- Joins a robotic mower's drive shaft to its tyre. 120,000 a year.
- Positions in mm along the axle, from the mower's centre plane outward.
- Drive: a steel insert with a hexagon 18 across flats, corners rounded to diameter 20, from 164 to 181. It has a flange of 24 at its inner end; a 25 mm washer is clamped on its outer end.
- Torque: 4.5 N m rated, 9 N m peak, both ways. The wheel may carry the whole mower, 108 N.
- Tyre: needs a band of radius 96, from 148 to 185.
- Outer cover: radius 86, rests at 186. Six hooks, 10 wide and 60 degrees apart, catch behind a face at 170.
- Inboard, the drive's nose, diameter 29, ends at 153.
- Wet grass, mud, hosing.

Torque enters through the hexagon, so the hub is moulded round the insert and has no play there. Over 17 mm of length the peak gives 9,000 / (6 × 17 × 4.36² / 2) = about 9 MPa, which glass-filled polypropylene bears easily. Flange and washer trap the hub endways.

A 4 mm web at 170 carries the load outward. Twelve ribs, about 2.3 mm thick where they meet it, and a ring stiffen it on the inboard side, where they clear the drive's nose. At the edge the web turns outward and folds back as the rim, which gives a stiff double wall under the tyre and a well for the cover.

The cover's hooks catch on the web's inner face. Six windows, 11.4 mm wide, let them through and let the mould form the edges without slides. Short ribs in the well support the cover at 186.

The part in CadQuery (millimetres):

```python
"""Wheel hub."""

import math
import cadquery as cq

DRAFT = 1
FINE_DRAFT = 0.6
TYRE_IN = 147
TYRE_OUT = 185
RIM_R = 96
WEB_Z = 170
HUB_SEAT_Z = 178
INSERT_HEX = 18
INSERT_D = 20
INSERT_Z = (161, 164, 181)
COVER_R = 86
COVER_SEAT_Z = 186
HOOKS = 6
HOOK_W = 10


def tan(degrees):
    return math.tan(math.radians(degrees))


def prism(x0, x1, w, z0, z1, draft=DRAFT):
    """A block from x0 to x1, w wide at z0, drawn to z1; it narrows on the way by the draft, or widens if that is negative."""
    inset = 2 * abs(z1 - z0) * tan(draft)
    return (
        cq.Workplane("XY", origin=((x0 + x1) / 2, 0, z0))
        .rect(x1 - x0, w)
        .workplane(offset=z1 - z0)
        .rect(x1 - x0 - inset, w - inset)
        .loft(ruled=True)
    )


def rib(x0, x1, z0, z1, t=1.8):
    """A rib from x0 to x1, t thick at its root z0."""
    return prism(x0, x1, t, z0, z1, FINE_DRAFT)


def turned(profile):
    """A profile (radius, z) revolved about the Z axis."""
    return cq.Workplane("XZ").polyline(profile).close().revolve(360, (0, 0, 0), (0, 1, 0))


def round_about(shape, count, start=0):
    ring = cq.Workplane("XY")
    for k in range(count):
        ring.add(shape.rotate((0, 0, 0), (0, 0, 1), start + 360 * k / count))
    return ring


foot, top = INSERT_Z[1:]
spoke = [(0, foot + 0.5), (15, foot + 0.5), (29, 157), (RIM_R, 157), (RIM_R, TYRE_OUT), (COVER_R + 2, TYRE_OUT), (COVER_R + 2, WEB_Z + 1), (0, WEB_Z + 1)]

# Web, the well for the cover, side wall and rim
rim = [
    (7, WEB_Z),
    (COVER_R + 3.4, WEB_Z),
    (COVER_R + 3.8, TYRE_OUT - 1.5),
    (RIM_R - 3.4, TYRE_OUT - 1.5),
    (RIM_R - 2.7, TYRE_IN + 1),
    (RIM_R, TYRE_IN + 1),
    (RIM_R - 0.5, TYRE_OUT + 0.3),
    (COVER_R + 1.2, TYRE_OUT + 2.5),
    (COVER_R + 0.8, WEB_Z + 4),
    (7, WEB_Z + 4),
]
rim_section = (
    cq.Sketch()
    .polygon([*rim, rim[0]])
    .vertices(cq.selectors.BoxSelector((COVER_R + 3, WEB_Z - 1, -1), (RIM_R - 3, TYRE_OUT - 1, 1)))
    .fillet(1)
)
hub = cq.Workplane("XZ").placeSketch(rim_section).revolve(360, (0, 0, 0), (0, 1, 0))

hub = hub.union(turned([(0, top - 0.1), (13, top - 0.1), (13.2, WEB_Z + 1), (13, foot), (0, foot)]))

spoke_rib = rib(8, RIM_R - 2, TYRE_OUT - 1, 158, 2.6).intersect(
    cq.Workplane("XZ").polyline(spoke).close().extrude(5, both=True)
)
hub = hub.union(round_about(spoke_rib, 12, 15))
hub = hub.union(turned([(47, WEB_Z + 1), (49.4, WEB_Z + 1), (49.2, 159), (47.2, 159)]))
hub = hub.union(round_about(rib(COVER_R - 12, COVER_R + 2, WEB_Z + 1, COVER_SEAT_Z, 2.2), HOOKS, 30))
hub = hub.union(round_about(rib(8, 30, WEB_Z + 1, HUB_SEAT_Z + 1, 2.2), 6, 30))

window_r = COVER_R + 0.85 / 2
window = prism(COVER_R - 6, COVER_R + 4, HOOK_W + 1.4, WEB_Z - 1, WEB_Z + 5, -DRAFT).intersect(
    cq.Workplane(obj=cq.Solid.makeCone(window_r, window_r + 6 * tan(DRAFT), 6, cq.Vector(0, 0, WEB_Z - 1)))
)
hub = hub.cut(round_about(window, HOOKS))

# The wheel insert's hexagon, which takes 4.5 N m from the hub at 5 MPa
insert_body = (
    cq.Workplane("XY", origin=(0, 0, foot))
    .polygon(6, 2 * INSERT_HEX / math.sqrt(3))
    .extrude(top - foot)
    .intersect(cq.Workplane("XY", origin=(0, 0, foot)).circle(INSERT_D / 2).extrude(top - foot))
)

result = hub.cut(insert_body)
```
